x from the robot's middle plane, y rearward from its axle, z from the floor; mm.

- Lines a robot's load bay, open at the front and both sides, and hides frame and wiring.
- The bay takes a 400 × 300 × 180 box of 15 kg, standing on a separate floor plate: 450 × 410, corners R50, centred at y −135, top at z 321.8.
- Support round that plate: top at z 321, cemented under the liner's rim and screwed down from below.
- Rear posts: front faces at y 112, M4 threads at x ±150, z 362 and 425.
- Tray arms: undersides at z 540.7, M4 threads at x ±150, y −300 and −110.
- Gussets between them: corners at y −8, z 535 and y 106, z 473.
- Side covers: inner faces x ±262; below z 450 their bevels reach in to ±249.7.
- Load: the box bumping and sliding. Wiped clean.
- 150 a year.

One sheet for rim, back, slope and ceiling leaves no joint between them to catch a box or dirt. I use 4 mm black ABS: tough against bumps, and it bends hot over a simple form. It is routed flat first, since under a laser ABS melts at the edges and gives off hydrogen cyanide; every bend runs across the bay, so no forming tool with two-way curves is needed.

The back stands at y 108, flat on the posts. A straight corner up to the ceiling would cut through the gussets, so the sheet slopes from z 460 at the back to y −47 at the ceiling and passes under them. The 15 mm inside radii wipe clean.

On its support the rim's top is at z 325, 3 mm above the floor plate, a lip that keeps the box from sliding out. The opening leaves 0.8 mm round the plate. The sheet is 498 wide between the bevels and 522 above them. Eight holes of 5.5 mm for M4 screws let it settle on posts and arms.

The model, in build123d:

```python
"""Bay liner. Floor rim, back, slope and ceiling. It lies between the white chamfers below and inside the cheeks above."""

from build123d import *

HALF_W, HALF_L, CORNER = 265, 380, 90
Z_DECK = 663
Z_TRAY = 613
Z_CEIL = 535
Z_BAY = 325
BAY_BACK, BAY_SLOPE, BAY_SLOPE_Z, BAY_R = 108, -47, 458, 15
WALL, BLACK_WALL = 3, 4
RIM = 16  # from the outer face to the black covers
SEAM_GAP = 0.8  # a formed edge strays 0.5 and a cut one 0.3
FLOOR, FLOOR_R, FLOOR_Y = (450, 410), 50, -135
RIM_PAD_T = 4
PLATE = 4.76
ARM_H = 63.5
CLEAR = {3: 3.4, 4: 4.5, 5: 5.5, 6: 6.6, 8: 9}
FRAME_X = 150
Z_TRAY_SUB, Z_DECK_SUB, Z_BAY_SUB = (z - BLACK_WALL - PLATE for z in (Z_TRAY, Z_DECK, Z_BAY - RIM_PAD_T))  # undersides
Z_ARM = Z_TRAY_SUB - ARM_H
ARM_UNDER_Y = (-300, -110)
LINER_SCREW_Z = (362, 425)


def pair(x, *ys):
    """Left and right of the middle plane."""
    return [(s * x, y) for y in ys for s in (1, -1)]


DOWN = (Align.CENTER, Align.CENTER, Align.MAX)
Y = Vector(0, 1, 0)


def facing(point, way):
    """A place whose z points along way."""
    return Plane(origin=point, z_dir=way).location


def from_below(points, z):
    return [Location((x, y, z), (180, 0, 0)) for x, y in points]


def on_end(points, y, way):
    """Places on a face across y, from x and z."""
    return [facing((x, y, z), way) for x, z in points]


def holes(places, d, depth):
    with Locations(*places):
        Cylinder(d / 2, depth, align=DOWN, mode=Mode.SUBTRACT)


def plan(inset=0, mode=Mode.ADD):
    """The robot's outline from above."""
    RectangleRounded(2 * (HALF_W - inset), 2 * (HALF_L - inset), CORNER - inset, mode=mode)


def folded(points, radii, t):
    """The section of a bent sheet: points and radii of one face, the sheet lying to its left."""
    with BuildSketch() as section:
        with BuildLine():
            FilletPolyline(*points, radius=radii)
            offset(amount=t, side=Side.LEFT)
        make_face()
    return section.sketch.faces()[0] if section.sketch.faces()[0].normal_at().Z > 0 else -section.sketch.faces()[0]


Z_LINER = Z_ARM - BLACK_WALL


def floor_opening(mode=Mode.ADD):
    with Locations((0, FLOOR_Y)):
        RectangleRounded(FLOOR[0] + 2 * SEAM_GAP, FLOOR[1] + 2 * SEAM_GAP, FLOOR_R + SEAM_GAP, mode=mode)


rise = Z_LINER - Z_CEIL
slope = Vector(0, BAY_SLOPE - BAY_BACK, Z_CEIL - BAY_SLOPE_Z).normalized()
with BuildPart() as part:
    with BuildSketch(Plane.YZ):
        add(folded([(-HALF_L, Z_LINER), (BAY_SLOPE, Z_LINER), (BAY_BACK, BAY_SLOPE_Z + rise), (BAY_BACK, Z_BAY), (-HALF_L, Z_BAY)], BAY_R, BLACK_WALL))
    extrude(amount=HALF_W, both=True)
    with BuildSketch():
        plan(WALL + SEAM_GAP)
    extrude(amount=Z_DECK, mode=Mode.INTERSECT)
    with BuildSketch(Plane.XY.offset(Z_BAY_SUB)):
        plan(-1)
        plan(RIM, Mode.SUBTRACT)
    extrude(amount=BAY_SLOPE_Z - 8 - Z_BAY_SUB, mode=Mode.SUBTRACT)
    with BuildSketch(Plane.XY.offset(Z_BAY)):
        floor_opening()
    extrude(amount=-BLACK_WALL, mode=Mode.SUBTRACT)
    holes(on_end(pair(FRAME_X, *LINER_SCREW_Z), BAY_BACK, -Y) + from_below(pair(FRAME_X, *ARM_UNDER_Y), Z_LINER), CLEAR[5], BLACK_WALL)

result = part.part
```
